On each side of a rack-carrying vehicle a swinging steel arm carries a drive wheel, and this piece reaches inboard from the arm to hold the front caster. Work from the vehicle's middle: x outward, y forward from the drive axle, heights from the floor.

The arm's inner face is at x = 260, and its front end at y = 262. The caster's 80 × 80 mm top plate is centred at x = 170, y = 308, with its top 100 mm up and four M8 threads 60 mm apart. A 12 mm thick upright rib will be welded on top, from the arm inboard to x = 165, centred on y = 250.

Worst load on the caster is 2.6 kN, when braking in a fast bend with a full rack; floor steps add shock. We need 240 a year, half for each side of the vehicle, and would like to stock one kind.

The caster's load acts 90 mm inboard of the arm, so the joint sees 2.6 kN × 90 mm = 234 N m. I use 12 mm plate of S235, which welds easily, and give it a 62 mm long edge against the arm. Alone, that section would carry 234,000 / (62 × 12² / 6) = 157 MPa in bending. The load also acts 308 − 229 = 79 mm ahead of the edge's middle, and twists it with 2.6 kN × 79 mm = 205 N m. That adds a shear of 205,000 / (0.292 × 62 × 12²) = 79 MPa, so the two make √(157² + 3 × 79²) = 208 MPa, close to the steel's yield of 235 MPa. The rib on top takes part of this and leaves a reserve for the shock of a step.

The outline is an 80 mm square over the caster's plate that runs on backward and outward to the arm's edge. It needs no bends, so it is laser-cut flat. The edge against the arm stops 2 mm behind the arm's front end, which leaves room for a weld bead.

Four plain 9 mm holes take the caster's screws from above. With no countersinks or threads the plate has no top or bottom: turned over, it fits the other side.

The model, in FreeCAD:

```python
"""Rocker shelf, which joins the swinging arm to the front caster. Forward is -y here, and z = 0 is the plate's underside, 100 mm above the floor."""

import FreeCAD as App
import Part
from FreeCAD import Vector

ARM_X = 260
CASTER_X = 170
FRONT_CASTER_Y = 308  # the rear casters sit at 315; the front ones are 7 mm nearer the drive axle, so that their wheels swivel clear of the lift's toothed belt ahead of them
CASTER_SCREWS = [(a * 30, b * 30) for a in (1, -1) for b in (1, -1)]
SHELF_T = 12
SHELF = 80
ROCKER_NOSE = -262
CLEAR = {3: 3.4, 4: 4.5, 5: 5.5, 6: 6.6, 8: 9, 10: 11}
UP = Vector(0, 0, 1)


def holes(part, spots, d, depth, face):
    """Plain holes, from a face into the part being built."""
    return part.cut([Part.makeCylinder(d / 2, depth, Vector(x, y, face - depth)) for x, y in spots])


def figure(corners):
    points = [Vector(x, y, 0) for x, y in corners]
    return Part.Face(Part.makePolygon(points + points[:1]))


x, y = CASTER_X - SHELF / 2, -FRONT_CASTER_Y - SHELF / 2
p = figure([(x, y), (x + SHELF, y), (ARM_X, ROCKER_NOSE + 2), (ARM_X, -198), (180, -198), (x, y + SHELF)]).extrude(UP * SHELF_T)
p = holes(p, [(CASTER_X + a, -FRONT_CASTER_Y + b) for a, b in CASTER_SCREWS], CLEAR[8], SHELF_T, SHELF_T)

result = p
Part.show(result)
```
